Inside a sealed box, a 1.1 kg pump motor hangs with its shaft up from a plastic lid that has pool water on its other side; the part between them carries the motor, holds it against up to 0.4 N m, and must lead 23 W of heat into the lid. From the motor's axis, the motor has a 22 mm pilot and four M4 threads on a 40 mm circle, at 45 degrees to the axes, and the lid has blind bosses for 4.2 mm screws at x ±40, y -42 and y 25. The lid is 3 mm of PP-GF30, and rises over a ring 3.7 mm deep in its underside, from 30.4 to 49.6 mm across, which takes the heads of the M4 screws. Ribs and the lid's edge leave room for x ±48.9 and y -50 to 33. The air inside is dry, and 60,000 are wanted each year.

Heat decides this part. The motor's face covers only 28 cm² of the lid, and plastic conducts poorly. A 2 mm aluminium plate, 94 x 81 mm, covers some 70 cm². The ring for the screw heads takes 11 cm² of that out of contact, so the heat spreads over some 59 cm², twice the motor's face. At 0.3 W/m K, 23 W through the lid's 3 mm needs 23 x 0.003 / (0.3 x 0.0059) = 39 K. The water's film adds 23 / (1000 x 0.0059) = 4 K, at some 1000 W/m² K, and the two dry joints perhaps 7 K. I estimate that the motor then runs some 50 K above the water, which is to be tested. In water of 30 °C that is 80 °C, and the motor's thermal cut-out opens at 110 °C.

The plate also gives the M4 screws metal to clamp, so they don't lose their grip as plastic creeps. The motor's pilot passes a 22.3 mm hole. Four 4.5 mm holes take its screws, and four 4.6 mm holes the screws into the lid.

It must lie flat on the lid to pass heat. So it is pierced and blanked in one stroke of a compound die, which leaves it flat. 5052-H32 stamps cleanly and, in dry air, needs no coating.

CAD program (CadQuery, mm):

```python
"""Pump plate. Carries the pump motor, metal on metal, and spreads its 23 W of loss over some 59 cm2 of the wet lid: the motor runs an estimated 50 K above the water.
The motor's axis stands at x 0, y 60; z runs up from the motor's face to the lid."""

import cadquery as cq

SCREW_CLEAR = 4.6
MOTOR_PILOT = 22
PUMP_Y = 60
PUMP_PCD = 40
PUMP_PLATE, PUMP_PLATE_PLAN, PUMP_PLATE_SCREWS = 2, (-47, 47, 11, 92, 4), [(x, y) for x in (-40, 40) for y in (18, 85)]
PUMP_SCREW_CLEAR = 4.5

x0, x1, y0, y1, radius = PUMP_PLATE_PLAN

plate = (
    cq.Workplane("XY", origin=(x0, y0, 0))
    .box(x1 - x0, y1 - y0, PUMP_PLATE, centered=False)
    .edges("|Z")
    .fillet(radius)
    .faces(">Z")
    .workplane(origin=(0, PUMP_Y, 0))
    .hole(MOTOR_PILOT + 0.3)
    .polarArray(PUMP_PCD / 2, 45, 360, 4)
    .hole(PUMP_SCREW_CLEAR)
    .faces(">Z")
    .workplane(origin=(0, 0, 0))
    .pushPoints(PUMP_PLATE_SCREWS)
    .hole(SCREW_CLEAR)
)

result = plate
```
